On the outer side of an exoskeleton's elbow, this link carries the forearm ring from the elbow pulley. Datum: the elbow axis and the arm's mid-plane. The pulley, 57 to 72 mm out, has three M4 threads on an 18 mm radius for countersunk screws; with its tendon knots it fills a 38 mm radius. Its bearings, 24 mm outside, end 1.5 mm inside its inner face and need holding. The ring lies 100 mm below, with M4 screws from below 63.5 mm out, 10 mm either side, and a 4 mm dowel between. A sensor takes two M3 threads on the outer face, 82 mm down and 14 apart. A fixed link begins 73 mm out; the forearm fills 40 mm. The extending tendon, a 2 mm braid 60 mm out, leaves the pulley straight to the rear, its middle 36 mm below the axis, and enters a fixed sheath end 21 mm behind the axis. Loads: 50 N m about the elbow, and 120 N sideways at the hand, 333 mm down, shared with an inner link. Two are built yearly, and a motor may be added later.

The link has to pass inside the pulley and then stand over the ring's screws. I mill it from 6061 plate, 21 mm thick, from 50 to 71 mm out, which leaves 2 mm to the fixed link. Round the elbow only a 7 mm cheek remains, cleared to a 42 mm radius for pulley and knots. That radius alone doesn't clear the extending tendon: with the arm straight, the braid reaches 37 mm below the axis, and a sharp rear corner, 20 mm behind the axis, would begin at 36.9 mm, so the braid would rub on it. I therefore mill that corner down to 40 mm below the axis, from the cheek to the outer face, which leaves 3 mm under the braid, and round and bevel its edge toward the rear.

A spigot 1.5 mm high on the cheek enters the pulley's bore, centres the link, and holds the bearings' outer rings. A 21 mm hole leaves access to the pivot.

The cheek's lower edge is a weak place for sideways load. There, 120 N at 291 mm is 35 N m, or 107 MPa in 40 x 7 mm if the inner link gave no help. That is well under the yield of 6061. The elbow's torque gives about 23 MPa.

The pocket below cuts in deeper than the cheek is thick, and leaves only a web between the cheek's middle and the outer part. If the pocket started 47 mm down, that web would be 5 mm, and the same sideways load would bend it with up to 107 x (7/5)² = 210 MPa, which is under the 240 MPa yield of 6061-T6, but not by much. So the pocket starts 50 mm down: the web is 8 mm and sees up to 107 x (7/8)² = 82 MPa.

Below, a 9 mm deep pocket and a narrower waist with a shallow groove save weight. Four M4 holes in the outer face wait for the motor; until then one holds a cable clip.

CAD program (build123d, mm):

```python
"""Outer forearm link."""

from math import cos, radians, sin, tan
from typing import NamedTuple
from build123d import *

SLIP = 0.03
PITCH = {2.5: 0.45, 3: 0.5, 4: 0.7, 5: 0.8, 6: 1, 8: 1.25, 10: 1.5, 12: 1.75}
CLEARANCE = {2.5: 2.9, 3: 3.4, 4: 4.5, 5: 5.5, 6: 6.6, 8: 9, 10: 11}
COUNTERBORE = {3: 6, 4: 8, 5: 9.5, 6: 11, 8: 14}
CAP = "ISO4762"
SUNK = "ISO10642"
GRUB = "ISO4026"
DRILL_POINT = tan(radians(20)) / 2  # height of a 140 degree point, a mm of diameter
ELBOW_BEARING = (12, 24, 6)
WHEEL_GAP = 1
OUTER_X = (-81, -73)
OUTER_R = 24
ELBOW_LIP = 21.5
ELBOW_LIP_T = 1.5
CHEEK_X, FORE_OUT, FORE_HALF, FORE_FROM, FORE_WAIST = (-57, -50), -71, 20, -42, -70
FORE_REAR = -40  # top of the rear corner, 3 under the extending braid
HOUSING_TOP = -100
X = Vector(1, 0, 0)
Z = Vector(0, 0, 1)


def at(point, way, x_way=None):
    """A place at point, with its z along way."""
    return Plane(origin=point, z_dir=way, x_dir=x_way).location


def polar(r, angle):
    return r * cos(radians(angle)), r * sin(radians(angle))


class Set(NamedTuple):
    kind: str
    d: float
    length: float
    places: list  # screws: under the head; dowels: at their middle

    def on(self, *frames):
        return self._replace(places=[f * p for f in frames for p in self.places])

    def within(self, frame):
        return self.on(frame.inverse())


def row(kind, d, length, way, points):
    return Set(kind, d, length, [at(p, way) for p in points])


def dowels(d, length, way, points):
    return row("ISO2338", d, length, way, points)


BOTH = (-1, 1)
PULLEY_SCREWS = row(SUNK, 4, 16, X, [(CHEEK_X[1], *polar(18, a)) for a in (30, 150, 270)])
ELBOW_END = OUTER_X[1] + WHEEL_GAP + ELBOW_LIP_T + 2 * ELBOW_BEARING[2]
FORE_SCREWS, STAY_SCREWS = (row(CAP, 4, 16, -Z, [(63.5 * side, 10 * s, HOUSING_TOP - 8) for s in BOTH]) for side in BOTH)
FORE_DOWEL, STAY_DOWEL = (dowels(4, 10, Z, [(63.5 * side, 0, HOUSING_TOP)]) for side in BOTH)
HEAD_SCREWS = row(CAP, 3, 12, -X, [(FORE_OUT - 5, 7 * s, -82) for s in BOTH])
SPARE_HOLES = row("", 4, 7, -X, [(FORE_OUT, 11 * s, z) for s in BOTH for z in (-48, -60)])  # one takes a cable clip, all a later 20 W forearm drive


def sink(places, *rows):
    """A round hole at each place. Rows: (diameter, depth under the place), from the mouth down."""
    points = [(0, 0, -rows[0][1]), *((d / 2, 0, -z) for d, z in rows if d), (0, 0, -rows[-1][1])]
    with Locations(*places):
        add(Solid.revolve(Face(Wire.make_polygon(points)), 360, Axis.Z), mode=Mode.SUBTRACT)


def drill(places, d, depth, blind=False):
    sink(places, (d, 0), (d, depth), *[(0, depth + d * DRILL_POINT)] * blind)


def clear(screws, sunk=0):
    """Clearance holes, counterbored so far above the head's seat, or countersunk."""
    d, free = screws.d, CLEARANCE[screws.d]
    head = [(2.24 * d, 0), (free, (2.24 * d - free) / 2)] if screws.kind == SUNK else [(COUNTERBORE[d], -sunk), (COUNTERBORE[d], 0), (free, 0)] if sunk else [(free, 0)]
    sink(screws.places, *head, (free, screws.length + 1))


def tap(screws, through=0):
    """Tapped holes: blind, or through what lies so far beyond the tip."""
    d, pitch, tip = screws.d, PITCH[screws.d], screws.length
    core = round(d - pitch + 0.01, 1)
    end = [(d, tip + through)] if through else [(d, tip + 2 * pitch), (core, tip + 2 * pitch), (core, tip + 5 * pitch), (0, tip + 5 * pitch + core * DRILL_POINT)]
    sink(screws.places, (d, -2 * (screws.kind == GRUB)), *end)


def ream(pins, through=0):
    """Dowel holes, on both sides of the joint."""
    d, half = pins.d, pins.length / 2 + 1 + through
    sink(pins.places, (0, -half - d * DRILL_POINT), (d, -half), (d, half), (0, half + d * DRILL_POINT))


def outline(*corners, mode=Mode.ADD):
    """A polygon in the open sketch; a third number rounds that corner."""
    face = Face(Wire.make_polygon([c[:2] for c in corners]))
    for c in corners:
        if len(c) > 2:
            face = face.fillet_2d(c[2], [face.vertices().sort_by_distance(c[:2])[0]])
    add(face if face.normal_at().Z > 0 else -face, mode=mode)


def panel(u, v, r=0, mode=Mode.ADD):
    """A rectangle from u[0] to u[1] and v[0] to v[1] in the open sketch."""
    outline(*((a, b, r)[:3 if r else 2] for a, b in ((u[0], v[0]), (u[1], v[0]), (u[1], v[1]), (u[0], v[1]))), mode=mode)


def side_view(x):
    """Sketch in (y, z); extrudes toward +x."""
    return Plane.YZ.offset(x)


def about(middle, size):
    return middle - size / 2, middle + size / 2


waist = about(FORE_WAIST, 7)
with BuildPart() as link:
    with BuildSketch(side_view(FORE_OUT)) as shape:
        Circle(OUTER_R)
        panel(about(0, 2 * FORE_HALF), (HOUSING_TOP, 0))
        fillet(shape.vertices().filter_by_position(Axis.Y, -OUTER_R, -5), 10)
        with Locations(*(((FORE_HALF + 1) * s, FORE_WAIST) for s in BOTH)):
            Circle(6.5, mode=Mode.SUBTRACT)
    extrude(amount=CHEEK_X[1] - FORE_OUT)
    with BuildSketch(side_view(CHEEK_X[0])):  # room for the pulley and its knots
        Circle(-FORE_FROM)
        outline((0, FORE_REAR), (FORE_HALF - 4, FORE_REAR, 4), (FORE_HALF + 4, FORE_REAR - 8), (FORE_HALF + 4, 0))  # and for the extending braid, at the rear corner
    extrude(amount=FORE_OUT - CHEEK_X[0], mode=Mode.SUBTRACT)
    with BuildSketch(side_view(CHEEK_X[0])):  # spigot, which also holds the bearings' outer rings
        Circle((ELBOW_BEARING[1] - SLIP) / 2)
    extrude(amount=ELBOW_END - CHEEK_X[0])
    with BuildSketch(side_view(FORE_OUT)):
        panel(about(0, 3 * FORE_HALF), waist)
    extrude(amount=3, mode=Mode.SUBTRACT)
    with BuildSketch(side_view(CHEEK_X[1])):  # lightening pocket
        panel((-11, 11), (-82, FORE_FROM - 8), 4.5)  # leaves a web of 8 below the cheek
    extrude(amount=-9, mode=Mode.SUBTRACT)
    drill([at((CHEEK_X[1], 0, 0), X)], ELBOW_LIP - 0.5, 12)
    clear(PULLEY_SCREWS)
    for screws in (FORE_SCREWS, HEAD_SCREWS, SPARE_HOLES):
        tap(screws)
    ream(FORE_DOWEL)

result = link.part
```
